This is the pressure tube of a loader's tilt cylinder, 588 mm long; 500 are needed a year. Distances run from its mouth. A piston of 82.45 mm slides and seals inside it. The head screws in with an M86 x 2 thread that ends 28 mm deep, seats its flange on the mouth, and seals on the 82.55 mm bore 44 to 49 mm in. A second ring, of 2.5 mm cord on an 83 mm floor, seals the first 4 mm against water. At the far end a plug of 82.45 mm enters 9 mm and is joined pressure-tight. Two oil connections end 45.5 mm from the axis: a 15.9 mm tube at 86 mm, and a 17.8 mm foot at 569 mm, turned 60° round. Each needs a passage of at least 10 mm. Pressure is 200 bar, and the head can pull with 107 kN. The tube must stay inside a 110 mm circle.

I start from cold-drawn S355-class tube, 95 mm outside. With the bore honed to 82.55 mm H8, hoop stress at 200 bar is 143 MPa.

The head's 107 kN passes through the wall behind the thread. The relief there is only 86.5 mm across, which leaves 1,212 mm² and 88 MPa, and its corners are rounded to 1.2 mm to soften the notch. A 20° slope leads from it down to the bore, so the head's seal slides in uncut. The mouth is opened to 87 mm for the water seal.

Each connection gets a flat-floored seat milled 45.5 mm from the axis, with a 12.3 mm hole through the 4.2 mm of wall left under it. They are welded on before honing, which then removes the dent that the welds leave. The piston's seal crosses the hole at 86 mm on its way in, and a sharp edge there can cut the seal, so that hole's edge in the bore is rounded to 0.5 mm after honing. The far end is bevelled almost to the bore, so the ring weld can take in the whole wall.

The model, in CadQuery:

```python
"""Barrel. The solid's x = 0 is its mouth; STEM_X, BASE_PORT_X, BARREL_END and MOUTH_X run from a point 5 mm past its far end."""

from math import radians, tan
import cadquery as cq

BORE = 82.55
PASSAGE = 12.3
SOCKET = 16
LINE_ANGLE = 60
STEM_X = -507
BASE_PORT_X = -24
PORT_SEAT = 45.5
BARREL_D, BARREL_L = 95, 588
VEE_W, VEE_D, ROOT_GAP = 3, 83.5, 2  # weld groove; a step on the plug sets the gap and melts into the root run, and the plug backs the weld
BARREL_END = -VEE_W - ROOT_GAP
MOUTH_X = BARREL_END - BARREL_L
THREAD = 86
THREAD_FROM = 6
THREAD_TO = 32
MOUTH_D = 87
MOUTH = [(0, 88), (1.5, MOUTH_D), (THREAD_FROM - 0.5, MOUTH_D), (THREAD_FROM, THREAD), (THREAD_TO, THREAD)]
RELIEF_D, RELIEF_TO, RELIEF_R = 86.5, 35, 1.2  # the thread's relief carries the head's load, so it is shallow and rounded
RUN_OUT, LEAD_IN = radians(30), radians(20)  # its slopes toward the thread, and toward the bore for the seals
RELIEF = [(THREAD_TO + (RELIEF_D - THREAD) / 2 / tan(RUN_OUT), RELIEF_D), (RELIEF_TO, RELIEF_D),
          (RELIEF_TO + (RELIEF_D - BORE) / 2 / tan(LEAD_IN), BORE)]
BARREL_NOSE = [(0, BARREL_D - 1), (0.5, BARREL_D)]
BARREL_BEVEL = [(BARREL_L - VEE_W, BARREL_D), (BARREL_L, VEE_D)]
FOOT_SEAT = 18
PORTS = [(STEM_X, 0, SOCKET), (BASE_PORT_X, LINE_ANGLE, FOOT_SEAT)]
EDGE_R = 0.5  # rounds the hole at STEM_X in the bore after honing, as the piston's seal crosses it on its way in


def section(outside, inside):
    """Half section of a round piece; both outlines run toward +x."""
    return cq.Workplane("XY").polyline([(x, d / 2) for x, d in inside + outside[::-1]]).close()


barrel = (
    section(BARREL_NOSE + BARREL_BEVEL, MOUTH + RELIEF + [(BARREL_L, BORE)])
    .revolve(360, (0, 0, 0), (1, 0, 0))
    .edges("%CIRCLE")
    .filter(lambda e: abs(2 * e.radius() - RELIEF_D) < 0.01)
    .fillet(RELIEF_R)
)
for x, angle, seat in PORTS:
    for d, depth in ((seat, 10), (PASSAGE, -10)):
        port = cq.Workplane("XY", origin=(x - MOUTH_X, 0, PORT_SEAT)).circle(d / 2).extrude(depth)
        barrel = barrel.cut(port.rotate((0, 0, 0), (1, 0, 0), -angle))
# Only the hole at STEM_X has its edge centred at this height
barrel = barrel.edges().filter(lambda e: abs(e.Center().z - BORE / 2) < 1).fillet(EDGE_R)

result = barrel
```
